- Holds a caster's wheel between the two legs of its fork, for good.
- Datum: the outer face of the near leg; distances run inward from it.
- Near leg: 0 to 2 mm, hole 8 mm.
- Far leg: 28 to 30 mm, hole 6 mm. Both are soft steel sheet.
- Wheel hub: plastic, 25 mm long, bore 8 mm with a 0.5 mm chamfer at each end. It turns on this part with grease and needs 0.2 mm of clearance.
- The part goes in from the near side once the wheel is in place. Fixing it must not squeeze the legs together, and it must not turn with the wheel.
- Load: 350 N from the hub, shared by the legs.
- Outdoors, in rain; never serviced.
- Yearly need: 300,000.

A bolt and nut could work loose and would pull the legs onto the hub, so I use a shoulder rivet, cold headed from C10C steel and zinc plated.

The shank is 7.8 mm across and ends in a shoulder 28 mm from the head, right at the far leg's inner face. The tail beyond it is 5.8 mm across and is rolled over outside to 9 mm. That clamps the far leg against the shoulder, which stops the rivet turning and leaves the gap between the legs alone.

A hollow 4 mm across in the tail leaves a thin wall that rolls over easily without swelling the shank.

With the legs' middles 28 mm apart and the load spread over 24 mm of hub, bending is 350 × 4 = 1,400 Nmm, or 30 MPa in the shank. The low domed head is 11 mm across and overlaps the near hole by 1.5 mm all round.

The part in CadQuery (millimetres):

```python
"""Axle rivet. Semi-tubular shoulder rivet as set; the origin is under the head."""

import math

import cadquery as cq

SHEET_T = 2
FORK_W = 30
BORE_D = 8
HEAD_D, HEAD_H, HEAD_RIM = 11, 2, 0.6
AXLE_PLAY, FAR_HOLE = 0.2, 6  # the shank steps down to the far leg, which is clamped on the shoulder
ROLL_D, ROLL_H, ROLL_R, HOLLOW_D, HOLLOW_L = 9, 1, 0.8, 4, 0.8  # rolled tail
AXLE_D, TENON_D = BORE_D - AXLE_PLAY, FAR_HOLE - AXLE_PLAY

shoulder, end, floor = SHEET_T - FORK_W, -FORK_W - ROLL_H, HOLLOW_L - FORK_W

dome_h = HEAD_H - HEAD_RIM
dome_r = ((HEAD_D / 2) ** 2 + dome_h**2) / (2 * dome_h)
half_angle = math.asin(HEAD_D / 2 / dome_r) / 2
dome_mid = (dome_r * math.sin(half_angle), HEAD_H - dome_r * (1 - math.cos(half_angle)))

axle = (
    cq.Workplane("XZ")
    .moveTo(0, HEAD_H)
    .threePointArc(dome_mid, (HEAD_D / 2, HEAD_RIM))
    .lineTo(HEAD_D / 2, 0)
    .lineTo(AXLE_D / 2, 0)
    .lineTo(AXLE_D / 2, shoulder)
    .lineTo(TENON_D / 2, shoulder)
    .lineTo(TENON_D / 2, -FORK_W)
    .lineTo(ROLL_D / 2, -FORK_W)
    .lineTo(ROLL_D / 2, end)
    .lineTo(HOLLOW_D / 2, end)
    .lineTo(HOLLOW_D / 2, floor)
    .lineTo(0, floor)
    .close()
    .revolve(360, (0, 0, 0), (0, 1, 0))
    .faces("<Z")
    .edges()
    .fillet(ROLL_R)
)

result = axle
```
